One rib holds the shape of a small aircraft's wing 285 mm from the centre plane, where the joining tube runs through. Both wings use it: 48 a year.

Datum: leading edge and chord line, x aft, z up.
- Section: NACA 2415, chord 431 mm, skins 1.2 mm thick.
- A 1 mm strip lines the skins' nose to x 9.
- Joining sleeve: 54 mm across, centre x 126.5, z 8.
- Main spar: channel 47.8 mm high, web's front at x 158.5, flanges 21 mm aft, centre z 6.5. The rib slides on along the span.
- Rear spar: front face at x 255.5.
- Four spanwise stiffeners, 2 mm thick, at x 59.5, 92.5, 188.5 and 222.5. They drop in from above and are notched to cross the rib.
- Wing leads pass at x 204.5, z 8.
- Load: 900 N on the wing, so about 80 N here.
- Damp, -10 to +40 °C.

The rib carries little load but has many neighbours to locate. A flat sheet does this, so it is laser cut from 4 mm birch plywood, which bonds well, and varnished against damp.

The outline lies 0.1 mm inside the skins for glue. Its first 10.5 mm is set back further, to clear the nose strip. The sleeve's hole is 54.15 mm and leaves only about 4 mm of wood above and below, so the sleeve has to be bonded in to make the rib whole again. The spar's opening has 0.1 mm all round, and the rib ends square at the rear spar.

Stiffener slots are 2.2 mm wide and 12 mm deep from the top, so rib and stiffener are halved into each other and both stay in one piece. A 14 mm hole passes the leads. Two 20 mm holes lighten the nose, where no other piece needs the wood.

The part in CadQuery (millimetres):

```python
"""Second rib, laid flat: x aft, y up (the brief's z), thickness along z.
x and y count from the aircraft's own origin: the leading edge lies at x 1340.5, the chord line at y 347."""

import math
import cadquery as cq

WING_Z, WING_THICK, WING_CAMBER, WING_WALL = 347, 0.15, 0.02, 1.2
WING_PLAN = [(132, 1330, 450), (2000, 1456, 224)]  # y, leading edge, chord
ROOT_Y, TIP_Y = 150, 1660
RIB_Y, RIB_T = (ROOT_Y, 285, 416, 640, 898, 1150, 1398, 1654), 4
REAR_SPAR_X = 1596
NOSE_STRIP, NOSE_STRIP_T = 9, 1  # how far behind the leading edge it ends: bonded to both skins, it closes the torsion box
SPAR_X, SPAR_Z, SPAR_T, SPAR_R, SPAR_END = 1499, 353.5, 2, 5, 1700
SPAR_DEPTH, SPAR_FLANGE = (50, 25), (22, 13)  # at the root and at the end
STIFFENERS = {  # x, and y from and to: plywood on edge parts both skins into strips 33 wide
    "First": (1400, ROOT_Y, RIB_Y[4] + RIB_T), "Second": (1433, ROOT_Y, RIB_Y[6] + RIB_T), "Third": (1466, RIB_Y[2] + RIB_T + 0.1, TIP_Y),
    "Fourth": (1529, ROOT_Y, TIP_Y), "Fifth": (1563, ROOT_Y, TIP_Y)}
STIFFENER_T = 2
HALVING = 12
RIB_HOLE_X, RIB_HOLE_D = (1378, 1417, 1450, 1482), 20
JOINER_X = 1467
JOINER_Z = 355
SLEEVE = (54, 1.9)
WING_PLUG_X, WING_PLUG_D = 1545, 14


def plan_at(plan, y):
    (y0, *a), (y1, *b) = plan
    return [p + (q - p) * (y - y0) / (y1 - y0) for p, q in zip(a, b)]


def ordinate(x, y, side):
    """Height of a NACA four-digit section above its chord line, with a trailing edge 1.2 thick."""
    nose, chord = plan_at(WING_PLAN, y)
    u = min(max((x - nose) / chord, 0), 1)
    half = 5 * WING_THICK * (0.2969 * math.sqrt(u) - 0.126 * u - 0.3516 * u ** 2 + 0.2843 * u ** 3 - 0.1036 * u ** 4)
    mean = WING_CAMBER * (1 - ((u - 0.4) / (0.4 if u < 0.4 else 0.6)) ** 2)
    return chord * (mean + side * half) + side * 0.6 * u


def wing_section(y, inset):
    """The closed outline of an inner section, which ends at 84% of the chord."""
    nose, chord = plan_at(WING_PLAN, y)
    curves = []
    for way in (1, -1):
        def at(s):
            x = nose + chord * s * s
            return cq.Vector(x, ordinate(x, y, way))
        points = [cq.Vector(nose + inset, 0)]
        for k in range(1, 17):
            s = k / 16 * math.sqrt(0.84)
            along = (at(s) - at(s - 1e-4)).normalized()
            points.append(at(s) + cq.Vector(along.y, -along.x) * (way * inset))
        ends = [cq.Vector(0, points[1].y), points[-1] - points[-2]]
        curves.append((points, ends))
    (upper, upper_ends), (lower, lower_ends) = curves
    steps = list(range(17))
    return (
        cq.Workplane("XY", origin=(0, WING_Z, 0))
        .spline(upper, tangents=upper_ends, parameters=steps, scale=False)
        .lineTo(lower[-1].x, lower[-1].y)
        .spline(lower[::-1], tangents=[-lower_ends[1], -lower_ends[0]], parameters=steps, scale=False)
        .close()
    )


def oblong(u0, u1, v0, v1):
    return cq.Workplane("XY").box(u1 - u0, v1 - v0, RIB_T, centered=False).translate((u0, v0, 0))


def spar_depth(y, sizes=SPAR_DEPTH):
    return sizes[0] + (sizes[1] - sizes[0]) * (y - ROOT_Y) / (SPAR_END - ROOT_Y)


def spar_slot(y):
    half = spar_depth(y) / 2 + 0.1
    x0, x1, r = SPAR_X - 0.1, SPAR_X + spar_depth(y, SPAR_FLANGE) + 0.1, SPAR_R + SPAR_T
    return oblong(x0, x1, SPAR_Z - half, SPAR_Z + half).edges("|Z and <X").fillet(r)


def under_skin(x, y):
    """The height of a stiffener's edge, a glue line inside the skin."""
    def inside(at):
        slope = (ordinate(at + 0.05, y, 1) - ordinate(at - 0.05, y, 1)) / 0.1
        return WING_Z + ordinate(at, y, 1) - (WING_WALL + 0.1) * math.hypot(1, slope)
    return min(inside(x - STIFFENER_T / 2), inside(x + STIFFENER_T / 2))


y = RIB_Y[1]
nose = plan_at(WING_PLAN, y)[0]

rib = wing_section(y + RIB_T, WING_WALL + 0.1).extrude(RIB_T)

# room for the nose strip
seat = wing_section(y + RIB_T, WING_WALL + NOSE_STRIP_T + 0.18).extrude(RIB_T)
rib = rib.cut(oblong(0, nose + NOSE_STRIP + 1.5, 300, 400).cut(seat))

holes = [(WING_PLUG_X, JOINER_Z, WING_PLUG_D), (JOINER_X, JOINER_Z, SLEEVE[0] + 0.15)]
holes += [(x, WING_Z + 4, RIB_HOLE_D) for x in RIB_HOLE_X if x < STIFFENERS["Second"][0]]
for u, v, d in holes:
    rib = rib.cut(cq.Workplane("XY").center(u, v).circle(d / 2).extrude(RIB_T))

half = STIFFENER_T / 2 + 0.1
for x, y0, y1 in STIFFENERS.values():
    if y0 <= y < y1:
        rib = rib.cut(oblong(x - half, x + half, under_skin(x, y) - HALVING, 400))

result = rib.cut(spar_slot(y)).cut(oblong(REAR_SPAR_X, 1900, 300, 400))
```
